- Keeps dust and hose water out of an electrical enclosure, between its removable plastic cover and its box. The joint must reach IP56.
- Datum: the plane where cover and box meet.
- The cover has a groove 5 mm wide and 6.5 mm deep, with 0.8 mm radii at its floor and 0.5° of draft a side. At the twelve bends between a straight run and a screw, its outer wall runs on into a corner, and the groove widens to about 10 mm. The seal stays in it when the cover is lifted.
- The box has a tongue 3 mm wide and 3 mm high, centred on the groove, with 0.5 mm edge radii.
- The centreline is a 346 x 706 mm rectangle. At x ±168, y 0 and ±348 it bends inward round six screw axes at 11.2 mm radius.
- Only those six screws close the joint, up to 348 mm apart.
- The cover comes off for every fuse change, and the seal must recover each time.
- 2,000 a year.

The screws stand up to 348 mm apart, so a stiff seal would bow the cover's edge between them and leak there. I use soft polyurethane foam with a closed skin. It also gives way into its own cells; solid rubber that filled the groove could only escape through the 1 mm beside the tongue.

- **Height, 5 mm:** the bead's face lies 1.5 mm inside the groove. The tongue enters 3 mm and squeezes it by 1.5 mm, or 30%.
- **Width, 5 mm:** it fills the groove, so the bead cannot wander off the tongue and bonds to the cover. Edge radii of 0.8 mm match the groove's floor.
- **One ring:** it is foamed straight into the groove, along the whole course of about 2.1 m with its bends round the screws. A cut strip would leave a butt joint, where water could enter.
- **Corners beside the screws:** here the bead widens with the groove to about 10 mm, and fills it to the wall. A bead 5 mm wide would leave about 25 mm² of the groove empty in each of the twelve corners, but liquid foam runs into them. Laid evenly, it would stand only about 3.3 mm high there, and the tongue, which stops 3.5 mm from the groove's floor, would miss it. So the mixing head lays about half as much foam again in each bend, some 125 mm³ more, to keep the height of 5 mm.

CAD program (CadQuery, mm):

```python
"""Cover seal. A jointless bead that fills the groove, and widens with it in the corners beside the screws.
It is drawn free; the box's tongue squeezes it by 30%.
Z counts from the bead's face, 1.5 mm inside the groove from the plane where cover and box meet, toward the groove's floor."""

import math
import cadquery as cq

BORE_DRAFT = 0.5
WIDTH = 360
HEIGHT = 720
COLUMN_INSET = 12
SEAL_INSET, SEAL_R, SEAL_BLEND = 7, 11.2, 6.5
GROOVE_W = 5
GROOVE_R = 0.8
CORNER_R = 1  # of the groove's outer wall, at the tip of each corner beside a screw
SEAL_H = 5

# The cross-section of the bead, centred on the line of the seal. It narrows toward the top.
bottom = GROOVE_W / 2
top = bottom - SEAL_H * math.tan(math.radians(BORE_DRAFT))
section = (
    cq.Sketch()
    .polygon([(-bottom, 0), (bottom, 0), (top, SEAL_H), (-top, SEAL_H), (-bottom, 0)])
    .vertices()
    .fillet(GROOVE_R)
)


def bend(x, y, radius, start, end):
    """A bend of the bead around (x, y), counterclockwise between two angles."""
    return (
        cq.Workplane("XZ", origin=(radius, 0, 0))
        .placeSketch(section)
        .revolve(end - start, (-radius, 0, 0), (-radius, 1, 0))
        .rotate((0, 0, 0), (0, 0, 1), start)
        .translate((x, y, 0))
    )


# The line of the seal passes inside each column; a blend leads from the column to the straight run.
column_x, column_y = WIDTH / 2 - COLUMN_INSET, HEIGHT / 2 - COLUMN_INSET
line_x, line_y = WIDTH / 2 - SEAL_INSET, HEIGHT / 2 - SEAL_INSET
blend_x = line_x - SEAL_BLEND
reach = math.sqrt((SEAL_R + SEAL_BLEND) ** 2 - (column_x - blend_x) ** 2)
tilt = math.degrees(math.atan2(column_x - blend_x, reach))

# The tip of the corner beside the middle column, where the groove's outer wall meets its wall round the column
tip_x = line_x + bottom - CORNER_R
tip_y = math.sqrt((SEAL_R - bottom + CORNER_R) ** 2 - (tip_x - column_x) ** 2)
tip_turn = math.degrees(math.atan2(tip_y, tip_x - column_x))


def on_arc(x, y, radius, angle):
    """The point at that angle on a circle around (x, y)."""
    return x + radius * math.cos(math.radians(angle)), y + radius * math.sin(math.radians(angle))


def corner_plan(z, inset):
    """The outline of that corner at the height z, with its walls moved inward by inset."""
    wall, tip = line_x + bottom - inset, CORNER_R - inset
    column, blend = SEAL_R - bottom + inset, SEAL_BLEND - bottom + inset
    return (
        cq.Workplane("XY", origin=(0, 0, z))
        .moveTo(*on_arc(blend_x, reach, blend, tilt - 90))
        .threePointArc(on_arc(blend_x, reach, blend, (tilt - 90) / 2), on_arc(blend_x, reach, blend, 0))
        .lineTo(wall, reach)
        .lineTo(wall, tip_y)
        .threePointArc(on_arc(tip_x, tip_y, tip, 270 + tip_turn / 2), on_arc(tip_x, tip_y, tip, 180 + tip_turn))
        .threePointArc(on_arc(column_x, 0, column, (90 + tilt + tip_turn) / 2), on_arc(column_x, 0, column, 90 + tilt))
        .close()
        .val()
    )


# The corner fills the groove. Its two flat ends have the bead's cross-section, and stay sharp.
corner = (
    cq.Workplane("XY")
    .add(cq.Solid.makeLoft([corner_plan(0, 0), corner_plan(SEAL_H, bottom - top)], True))
    .edges("%CIRCLE or |Y")
    .fillet(GROOVE_R)
)

# One quarter, from the middle column around the corner column to the middle of the short side
side = (
    cq.Workplane("XZ", origin=(line_x, reach, 0))
    .placeSketch(section)
    .extrude(-(column_y - 2 * reach))
)
end = (
    cq.Workplane("YZ", origin=(0, line_y, 0))
    .placeSketch(section)
    .extrude(column_x - reach)
)
quarter = (
    bend(column_x, 0, SEAL_R, 90 + tilt, 180)
    .union(corner)
    .union(side)
    .union(corner.mirror("XZ").translate((0, column_y, 0)))
    .union(bend(column_x, column_y, SEAL_R, 180 + tilt, 270 - tilt))
    .union(corner.rotate((column_x, 0, 0), (column_x, 0, 1), 90).translate((0, column_y, 0)))
    .union(end)
)

seal = quarter.mirror("YZ", union=True).mirror("XZ", union=True)

result = seal
```
